A harvester's feed rollers must bite through bark to pull the stem. Each roller is a plain steel shell, 400 mm in diameter and 190 mm wide. Twenty of these parts lie across it, evenly spaced, and form its gripping surface.

- Diameter over the tips: 460 mm.
- One roller pulls with up to 9.8 kN, and on a knotty stem a single tip may carry all of it.
- Neighbouring rows should not follow in exactly the same tracks.
- The tips meet grit and frozen wood; the foot must be joined firmly to the shell.
- Two rollers per head and 60 heads a year, so 2,400 pieces.

At 2,400 a year a forging die pays, and it makes a whole row at once: five studs on a strip of 190 x 33 x 6 mm. Fitting single studs would mean five times as many parts to place and weld.

The tips stand 30 mm above the shell. Each stud is 27 mm across at its root and runs to a blunt point of 7 mm. With the whole 9.8 kN on one tip, the root sees 9,800 x 24 / 1,932 = 122 MPa. The tapered flanks and the strip's 7 degree sides let it leave the die, and a 2 mm fillet rounds each root.

16MnCr5 allows the points to be case-hardened while the strip stays soft enough to weld, provided that the strip is coated with stop-off paste before carburising. Left bare, it would take up carbon too, and its welds to the shell would crack. The row sits 4 mm off centre. Turning every other strip end for end therefore shifts its tracks by 8 mm, with a single die.

The part in FreeCAD (millimetres):

```python
"""Stud bar. A row of studs forged on one strip; every other row is turned end for end."""

import math

import FreeCAD as App
import Part
from FreeCAD import Vector

ROLLER_D = 460
ROLLER_W = 190
SHELL_D = 400
STUDS = 5
STUD_PITCH = 38
STUD_FIRST = -80
STUD_D = 27
STUD_BASE = 6


def rounded_rectangle(length, width, radius, z):
    """A centred rectangle with round corners, as a wire at height z."""
    x = length / 2 - radius
    y = width / 2 - radius
    up = Vector(0, 0, 1)
    return Part.Wire([
        Part.makeCircle(radius, Vector(x, y, z), up, 0, 90),
        Part.makeLine(Vector(x, y + radius, z), Vector(-x, y + radius, z)),
        Part.makeCircle(radius, Vector(-x, y, z), up, 90, 180),
        Part.makeLine(Vector(-x - radius, y, z), Vector(-x - radius, -y, z)),
        Part.makeCircle(radius, Vector(-x, -y, z), up, 180, 270),
        Part.makeLine(Vector(-x, -y - radius, z), Vector(x, -y - radius, z)),
        Part.makeCircle(radius, Vector(x, -y, z), up, 270, 360),
        Part.makeLine(Vector(x + radius, -y, z), Vector(x + radius, y, z)),
    ])


def turned(profile):
    """A profile (radius, z) revolved about z."""
    points = [Vector(r, 0, z) for r, z in profile]
    face = Part.Face(Part.makePolygon(points + points[:1]))
    return face.revolve(Vector(0, 0, 0), Vector(0, 0, 1), 360)


height = (ROLLER_D - SHELL_D) / 2
inset = STUD_BASE * math.tan(math.radians(7))
strip = Part.makeLoft([
    rounded_rectangle(ROLLER_W, STUD_D + 6, 6, 0),
    rounded_rectangle(ROLLER_W - 2 * inset, STUD_D + 6 - 2 * inset, 6 - inset, STUD_BASE),
], True, True)

stud = turned([(0, STUD_BASE), (STUD_D / 2, STUD_BASE), (STUD_D / 2 - 2, height - 10), (3.5, height), (0, height)])
studs = [stud.translated(Vector(STUD_FIRST + k * STUD_PITCH, 0, 0)) for k in range(STUDS)]
part = strip.multiFuse(studs).removeSplitter()

# the circles where the studs meet the strip
roots = [e for e in part.Edges if e.isClosed() and abs(e.CenterOfMass.z - STUD_BASE) < 0.1]
result = part.makeFillet(2, roots)
Part.show(result)
```
